In a drone's lift motor, a shaft lines up the rotating parts and draws them together along their axis. Measured down from the top face of the upper bearing, it passes two bearings (6 mm bore, inner rings 8.9 mm outside) at 0 to 5 and 26 to 31 mm, with a spacer between. Then come the rotor's bell to 55 mm and an adapter to 66 mm, both with 6 mm bores. An M3 set screw in the bell bears on the shaft at 52 mm. Last are a propeller with a 4.02 mm bore to 72 mm and a plate with a 4.2 mm hole to 75 mm. There is 7 mm of room above the datum and 10 mm below the plate. The propeller pushes up with 48 N at 6,700 rpm. That thrust goes from the bell into the lower bearing, and the torque goes through separate screws. The place is warm and damp. We need 240 a year.

Thrust and torque bypass the shaft, so it has to centre the stack and clamp it. I turn it from 303 stainless, which cuts cleanly and stands the damp.

A head 8.6 mm across and 2 mm thick bears on the upper inner ring alone, clear of the parts that stand still. The journal is 5.99 mm, so bearings, bell and adapter slide on by hand and still run true. It ends at 65.5 mm, half a millimetre inside the adapter. If it reached the propeller, the nut could pull up against the shaft's step and leave the stack loose.

From there a 4 mm end centres the propeller and takes an M4 lock nut under the plate. It runs on to 81.5 mm, so a nut 5 mm high is filled with thread. The head can stay plain and round, as the bell's set screw keeps the shaft from turning with the nut. That screw also grips the shaft lengthwise, so push the bell up and pull the shaft down until bearings and spacer touch before tightening it. Once the nut is tight, slacken the screw and tighten it again, so that the nut's pull reaches the bearings. Chamfers of 0.3 mm on the journal and 0.5 mm at the tip lead the parts on. The shaft is long for its diameter, so it is turned between collet and centre.

CAD program (CadQuery, mm):

```python
"""Motor shaft. z points up, and the top face of the upper bearing is at z = 4."""

import cadquery as cq

LEAD_IN = 0.3
MOTOR_BEARING = (6, 15, 5, 8.9)  # 696: bore, outside, width, inner ring
BASE_TOP = 4
BELL_END = -51
PROP_PILOT = 4
ADAPTER_L, SHAFT_END = 11, -77.5
PROP_Z = BELL_END - ADAPTER_L


def turned(profile):
    """Revolves a half section of (diameter, z) about z."""
    corners = [(d / 2, z) for d, z in profile]
    return cq.Workplane("XZ").polyline(corners).close().revolve(360, (0, 0), (0, 1))


INNER_RING = MOTOR_BEARING[3] - 0.3
SHAFT_D = MOTOR_BEARING[0] - 0.01
SHAFT_STEP = PROP_Z + 0.5
SHAFT_PROFILE = [
    (0, BASE_TOP + 2),
    (INNER_RING, BASE_TOP + 2),
    (INNER_RING, BASE_TOP),
    (SHAFT_D, BASE_TOP),
    (SHAFT_D, SHAFT_STEP + LEAD_IN),
    (SHAFT_D - 2 * LEAD_IN, SHAFT_STEP),
    (PROP_PILOT, SHAFT_STEP),
    (PROP_PILOT, SHAFT_END + 0.5),
    (PROP_PILOT - 1, SHAFT_END),
    (0, SHAFT_END),
]


def make_motor_shaft():
    """Its M4 nut draws bearings, bell, adapter and propeller together"""
    return turned(SHAFT_PROFILE)


result = make_motor_shaft()
```
